- Four of these hold a robot's upper deck, with the tower on it, above an open slot through which a laser scanner looks out.
- The decks are 6 mm aluminium plates, parallel and 51 mm apart. Each has a 9 mm hole on the post's axis.
- The posts stand on a radius of 185 mm, at both sides and at 28° either side of straight back. The scanner is 155 mm ahead of the robot's axis and sees the side posts at the edge of its view.
- A push of 82 N at the robot's top and the weight above, about 20 kg, load one post with up to 450 N along its length, either way.
- The slot is open to view, wiped with disinfectant, and lit by stray UV.
- 1,200 a year.

The post is a spacer that must also pull. A solid round bar with a thread in each end does both, and leaves nothing in the slot but a cylinder. Aluminium 6061 bar is faced to 51 mm and tapped M8, then powder-coated black, so that it is quiet to the eye and to the scanner. For the coating the threads are plugged and the end faces masked: the coat would jam the screws, and creep under their clamping force until they loosen.

Strength doesn't set the diameter: 450 N on the 597 mm² of end face that touches the deck is 0.8 MPa. The tower's push tries to rock the joints, and a face 30 mm wide resists that better than a slim post would. From the scanner a side post still hides only about 7°.

The threads are 16 mm deep, twice their diameter, as suits aluminium. With the drill's run-out and point each hole takes 22 mm, so 7 mm of solid metal stays between them. The end edges are chamfered 0.5 mm, so the faces sit flat on the decks.

The part in FreeCAD (millimetres):

```python
"""Slot post."""

import FreeCAD as App
import Part
from FreeCAD import Vector

WALL = 3
WAIST_Z = 239
DRUM_Z = 284
LINER_T = 2
PITCH = {3: 0.5, 4: 0.7, 5: 0.8, 6: 1, 8: 1.25}
TAP_DRILL = {3: 2.5, 4: 3.3, 5: 4.2, 6: 5, 8: 6.8}
DECK_T = 6
MIDDLE_Z = WAIST_Z - WALL - DECK_T
UPPER_Z = DRUM_Z + 1 + LINER_T
SLOT_POST = (30, UPPER_Z - MIDDLE_Z - DECK_T, 8, 16)


def half_section(points):
    """Half of a round piece's section, as (radius, z)."""
    corners = [Vector(r, 0, z) for r, z in points]
    return Part.Face(Part.makePolygon(corners + corners[:1]))


def turned(points):
    return half_section(points).revolve(Vector(0, 0, 0), Vector(0, 0, 1), 360)


def drill_depth(thread, depth):
    return depth + 3 * PITCH[thread]


def blind_thread(thread, depth):
    """The room of a blind tapped hole under z = 0, with the drill's point."""
    core, floor = TAP_DRILL[thread] / 2, -drill_depth(thread, depth)
    return turned([(0, 0), (thread / 2, 0), (thread / 2, -depth), (core, -depth), (core, floor), (0, floor - 0.6 * core)])


def post_outline(d, length, edge=0.5):
    return [(0, 0), (d / 2 - edge, 0), (d / 2, edge), (d / 2, length - edge), (d / 2 - edge, length), (0, length)]


def post(d, length, thread, depth):
    piece = turned(post_outline(d, length))
    hole = blind_thread(thread, depth)
    top = hole.translated(Vector(0, 0, length))
    bottom = hole.rotated(Vector(0, 0, 0), Vector(1, 0, 0), 180)
    return piece.cut(top).cut(bottom)


result = post(*SLOT_POST)
Part.show(result)
```
